- Joins an actuator's frame, rod nose and two guide housings.
- Datum: rod axis on the frame's front face; z forward.
- Frame: M6 threads on a 34 mm square; 3 mm dowel at (19, -9.5).
- The rod nose is 36.07 mm in diameter and must be gripped from z = 0 to 6.5. Its 30 mm neck continues forward.
- Guides at x = ±45: a 19 mm ball bushing projects 6 mm past the face, with a 10 mm shaft sliding through. Each housing has M4 threads at ±9.5 mm in x and y.
- The customer may add guards on M5 screws at 123 x 34 mm.
- The mounting plate is at y = -22.5; do not touch it. Width limit: 150 mm.
- Load: 25 N sideways per guide, acting 100 mm ahead.
- 1,200 a year.

Rod and guides jam unless their axes are parallel and correctly spaced, so one plate locates all three. I mill it from 6061-T6 flat bar and bore the three seats in one set-up.

It is 132 x 44 x 8 mm, which leaves 0.5 mm to the mounting plate. The middle seat is 36 mm to H6, 6.5 mm deep, and holds the nose by a press fit; a 32 mm hole lets the neck through. The guide seats are 19 mm and 6.1 mm deep. Their 13.5 mm front holes leave a shoulder that keeps the bushings in.

The housing screws are countersunk. Four threaded M5 corner holes take the guards, and a dowel hole stops the bracket turning on the frame.

On the line through each pair of M6 holes, about 19 mm of full thickness remains beside the nose seat. A push along the bracket's length bends it there with 25 x 100 / (19 x 8² / 6) = 12 MPa.

CAD program (build123d, mm):

```python
"""Guide bracket."""

import math
from build123d import *

CLEAR = {2: 2.4, 2.5: 2.9, 3: 3.4, 4: 4.5, 5: 5.5, 6: 6.6}  # ISO 273 medium
SUNK_HEAD = 2.24  # head of an ISO 10642 screw, in diameters
POINT = 140  # drill point
LEAD_IN = 0.4
EDGE = 0.3
SEAT_PLAY = 0.03  # added to the dowel hole, so that it slides over the pin
FLOOR_PLAY = 0.1  # under a spigot, so that the joint faces meet
SQUARE = 34  # of the M6 screws into the frame
MOUNT_THREAD = 5
NOSE_THREAD = 6
NOSE_SCREWS = [(x * SQUARE / 2, y * SQUARE / 2) for x, y in ((1, 1), (-1, 1), (-1, -1), (1, -1))]
PIN_D, PIN_L, PIN_DEPTH, PIN_DRILL, REAM_RUN = 3, 8, 5, 2.8, 1  # pressed into the frame
PIN_HOLE, PIN_HOLE_DEPTH = PIN_D + SEAT_PLAY, PIN_L - PIN_DEPTH + 0.5
NOSE_PIN = (19, -9.5)  # clocks the bracket
NOSE_PILOT, NOSE_PILOT_DEPTH, NOSE_FLANGE_T = 36, 2, 8.5
GUIDE_X = 45
BRACKET = (132, 44, 8)
CORNER = 2
BRACKET_HOLES = (123, 34)
BRACKET_BORE, BRACKET_SHAFT_HOLE = 32, 13.5
BRACKET_SEAT_DEPTH = NOSE_FLANGE_T - NOSE_PILOT_DEPTH
HOUSING_SQUARE = 19
HOUSING_THREAD = 4
HOUSING_SCREWS = [(x * HOUSING_SQUARE / 2, y * HOUSING_SQUARE / 2) for x, y in ((1, 1), (-1, 1), (-1, -1), (1, -1))]
BUSHING_D = 19
BUSHING_PILOT = 6


class Bored(BasePartObject):
    """A hole from (diameter, depth) points, sunk into the face that the location stands on."""

    def __init__(self, points):
        corners = [(0, 0, 0), *[(d / 2, 0, -z) for d, z in points]]
        if points[-1][0]:
            corners.append((0, 0, -points[-1][1]))
        super().__init__(Solid.revolve(Face(Wire.make_polygon(corners)), 360, Axis.Z), mode=Mode.SUBTRACT)


def point_length(d):
    return d / 2 / math.tan(math.radians(POINT / 2))


def plain(d, depth):
    return [(d, 0), (d, depth)]


def seat(d, depth, lead=LEAD_IN):
    return [(d + 2 * lead, 0), (d, lead), (d, depth)]


def reamed(d, depth):
    deep = depth + REAM_RUN
    return [*seat(d, depth, EDGE), (PIN_DRILL, depth), (PIN_DRILL, deep), (0, deep + point_length(PIN_DRILL))]


def countersunk(d, through):
    return [(SUNK_HEAD * d, 0), (CLEAR[d], (SUNK_HEAD * d - CLEAR[d]) / 2), (CLEAR[d], through)]


def under(z=0):
    """The face at z that looks down, with x and y as seen from above."""
    return lambda x, y: Location((x, y, z), (180, 0, 0))


def rounded_polygon(corners):
    """A sketch from (x, y) corners, and (x, y, radius) where they are rounded."""
    with BuildSketch() as sketch:
        with BuildLine():
            Polyline([c[:2] for c in corners], close=True)
        make_face()
        for x, y, radius in (c for c in corners if len(c) > 2):
            fillet(sketch.vertices().sort_by_distance((x, y, 0))[0], radius)
    return sketch.sketch


def both_sides(right):
    """A closed outline from its right half, which runs toward +y."""
    return [*right, *[(-c[0], *c[1:]) for c in reversed(right)]]


def clipped(length, width, corner=CORNER):
    x, y = length / 2, width / 2
    return both_sides([(x - corner, -y), (x, corner - y), (x, y - corner), (x - corner, y)])


BRACKET_CORNERS = [(x * BRACKET_HOLES[0] / 2, y * BRACKET_HOLES[1] / 2) for x, y in ((1, 1), (-1, 1), (-1, -1), (1, -1))]
GUIDES = [(-GUIDE_X, 0), (GUIDE_X, 0)]
GUIDE_SCREWS = [(gx + x, y) for gx, _ in GUIDES for x, y in HOUSING_SCREWS]

length, width, thick = BRACKET
with BuildPart() as bracket:
    extrude(rounded_polygon(clipped(length, width)), thick)
    chamfer(bracket.edges().group_by(Axis.Z)[0] + bracket.edges().group_by(Axis.Z)[-1], EDGE)
    with Locations(under()(0, 0)):
        Bored([*seat(NOSE_PILOT, BRACKET_SEAT_DEPTH), (BRACKET_BORE, BRACKET_SEAT_DEPTH), (BRACKET_BORE, thick)])
    with Locations([under()(x, y) for x, y in GUIDES]):
        Bored([*seat(BUSHING_D, BUSHING_PILOT + FLOOR_PLAY), (BRACKET_SHAFT_HOLE, BUSHING_PILOT + FLOOR_PLAY), (BRACKET_SHAFT_HOLE, thick)])
    with Locations([(x, y, thick) for x, y in NOSE_SCREWS]):
        Bored(plain(CLEAR[NOSE_THREAD], thick))
    with Locations([(x, y, thick) for x, y in GUIDE_SCREWS]):
        Bored(countersunk(HOUSING_THREAD, thick))
    with Locations([(x, y, thick) for x, y in BRACKET_CORNERS]):
        Bored(plain(MOUNT_THREAD, thick))
    with Locations(under()(*NOSE_PIN)):
        Bored(reamed(PIN_HOLE, PIN_HOLE_DEPTH))

result = bracket.part
```
